Each arm of the robot has three joints where a servo turns the next link through a pair of equal gears. Design the gear that is fixed to the link: six per robot, 360 a year.

All levels are measured down from the underside of the servo's plate, along the gear's axis. The driving gear has 20 teeth of module 1.2, lies 24 mm to the side and fills levels 0.5 to 8.5. A ball bearing, 4 × 9 × 4 mm, must sit in your gear from 0.5 to 4.5. Below it, a sleeve 6 mm across runs on down the axle. The link's hub begins at level 9. It has a round recess, 11.2 mm wide and 1.4 deep, and four 2.5 mm screw holes on a 16 mm circle.

The strongest of these servos stalls at 1.8 N m. Dry rooms, frequent reversals.

Equal gears at 24 mm mean 20 teeth here too. The force at stall is 1.8 / 0.012 = 150 N, and over the driving gear's 8 mm the roots bear 150 / (8 × 1.2 × 0.36) = 43 MPa. That is just inside the 45 MPa of PLA along its layers, so the gear is printed flat. Each tooth is 0.12 mm thinner than standard, which keeps the pair from binding.

The body fills levels 0.5 to 9, and so rests on the hub. A spigot of 11 mm, 1.2 high, centres it in the recess and leaves the four screws only the torque to hold. They cut their own threads in 1.7 mm holes.

The bearing is pressed into a seat reamed to 8.96 mm. The bore below it is 8.5 mm and clears the sleeve. That leaves a ledge of only 0.23 mm, because the gear is printed with the seat's mouth on the bed, and a wider ledge would hang in the air.

CAD program (CadQuery, mm):

```python
"""Driven gear. Z points up along its axis, from the middle of the servo; the underside of the servo's plate, the brief's level 0, is Z = -23."""

from math import acos, cos, degrees, pi, radians, sin, tan
import cadquery as cq

TWIN = 36
HORN_CIRCLE = 16
GAP = 0.5  # between links that turn past each other
LEAD = 0.4  # lead-in chamfer
PILOT22 = 1.7
B684 = (4, 9, 4)
HANGING_LIP = 0.5
PRESS = 0.04
THINNING = 0.12  # of each spur tooth
SPUR_FORM = (20, 0.9, 1.15)
SPUR_MODULE = 1.2
SPUR_TEETH = 20
ARM_GEAR_W = 8.5
SPUR_GAP = SPUR_MODULE * SPUR_TEETH
SPUR_PHASE = 180 / SPUR_TEETH
SPIGOT_D, SPIGOT_H = 11, 1.2
PLATE_T = 5
PLATE_Z = -TWIN / 2 - PLATE_T
GEAR_TOP = PLATE_Z - GAP
GEAR_FOOT = GEAR_TOP - ARM_GEAR_W


def polar(radius, angle):
    return radius * cos(radians(angle)), radius * sin(radians(angle))


def half_tooth(module, pitch_radius, radius, pressure, thinning=THINNING):
    """Half the angle of an involute tooth at that radius, in degrees."""
    involute = lambda angle: tan(angle) - angle
    base = pitch_radius * cos(radians(pressure))
    return degrees((pi * module / 2 - thinning) / (2 * pitch_radius) + involute(radians(pressure)) - involute(acos(min(base / radius, 1))))


def spur(plane):
    """The outline of the spur gears, with a tooth on +X. Under the base circle the flanks spread toward the root."""
    pitch, (pressure, addendum, dedendum) = SPUR_GAP / 2, SPUR_FORM
    radii = [pitch - dedendum * SPUR_MODULE, pitch * cos(radians(pressure)), pitch, pitch + addendum * SPUR_MODULE]
    flank = lambda tooth, side: [polar(r, 2 * SPUR_PHASE * tooth + side * (half_tooth(SPUR_MODULE, pitch, r, pressure) + spread)) for r, spread in zip(radii, (1, 0, 0, 0))]
    sketch = plane.moveTo(*flank(0, -1)[0])
    for tooth in range(SPUR_TEETH):
        root, base, middle, tip = flank(tooth, -1)
        if tooth:
            sketch = sketch.lineTo(*root)
        sketch = sketch.lineTo(*base).threePointArc(middle, tip)
        root, base, middle, tip = flank(tooth, 1)
        sketch = sketch.lineTo(*tip).threePointArc(middle, base).lineTo(*root)
    return sketch.close()


spigot = (
    cq.Workplane("XY", origin=(0, 0, GEAR_FOOT))
    .circle(SPIGOT_D / 2)
    .extrude(-SPIGOT_H)
    .faces("<Z")
    .edges()
    .chamfer(LEAD)
)

gear = spur(cq.Workplane("XY", origin=(0, 0, GEAR_TOP))).extrude(-ARM_GEAR_W).union(spigot)

# The bearing's seat, with a lead-in at its mouth, and the bore through its shoulder
gear = (
    gear.pushPoints([(0, 0)])
    .cboreHole(B684[1] - HANGING_LIP, B684[1] - PRESS, B684[2])
    .faces(">Z")
    .edges(cq.selectors.NearestToPointSelector((0, 0, GEAR_TOP)))
    .chamfer(LEAD)
)

# Screws of the horn
gear = gear.polarArray(HORN_CIRCLE / 2, 45, 360, 4).hole(PILOT22)

result = gear
```
